- Shuts an unused port in the steel lid of a bioreactor until a baffle is fitted there.
- Port: M10 x 1, tapped through a lid 16 mm thick. Round its mouth is a seat 14 mm across and 1.2 mm deep, for an O-ring of 10 x 1.5 mm.
- Nearest neighbour: a fitting whose edge is 9.4 mm from the port's axis. A spanner must still get on.
- Pressure below: up to 0.5 bar.
- Broth vapour, cleaning agents, steam at 121 °C.
- Needed: 300 a year.

The pressure pushes with only 0.05 x 154 = 8 N, so sealing and cleaning matter more than strength. 316L suits the vapour and the steam; the plug is turned from bar, its hexagon milled, and then passivated.

A 16 mm flange covers the 14 mm seat and lands on the lid all round it. That metal stop squeezes the ring from 1.5 to 1.2 mm, or 20%, however hard the plug is tightened. The flange's 8 mm radius leaves 1.4 mm to the neighbour.

The hexagon is 12 mm across flats and 7 mm high. It starts above the 2 mm flange, so the spanner rides clear of the lid. A relief under the flange lets the thread run home.

The thread lies below the ring, where vapour reaches it. The plug therefore has to come out for cleaning.

CAD program (OpenSCAD, mm):

```openscad
// Blind plug.

$fn = 96;

PORT_THREAD = [10, 1];
FITTING_D = 16;
FITTING_FLANGE = 2;
FITTING_AF = 12;
FITTING_H = 9;
FITTING_RELIEF = [8.4, -2, 0];              // diameter, from z, to z
FITTING_THREAD = [each PORT_THREAD, -12, -2];  // diameter, pitch, from z, to z
THREAD_CHAMFER = 0.6;

// The turned body: thread, relief and flange.
module body() {
    r = PORT_THREAD[0] / 2;
    relief_r = FITTING_RELIEF[0] / 2;
    z = FITTING_THREAD[2];
    rotate_extrude()
        polygon([
            [0, z],
            [r - THREAD_CHAMFER, z],
            [r, z + THREAD_CHAMFER],
            [r, FITTING_RELIEF[1]],
            [relief_r, FITTING_RELIEF[1]],
            [relief_r, FITTING_RELIEF[2]],
            [FITTING_D / 2, 0],
            [FITTING_D / 2, FITTING_FLANGE],
            [0, FITTING_FLANGE]
        ]);
}

// A hexagon of width af across its flats, with a corner on +x.
module hexagon(af, h) {
    cylinder(r = af / 2 / cos(30), h = h, $fn = 6);
}

union() {
    body();
    // starts inside the flange
    translate([0, 0, FITTING_FLANGE / 2])
        hexagon(FITTING_AF, FITTING_H - FITTING_FLANGE / 2);
}
```
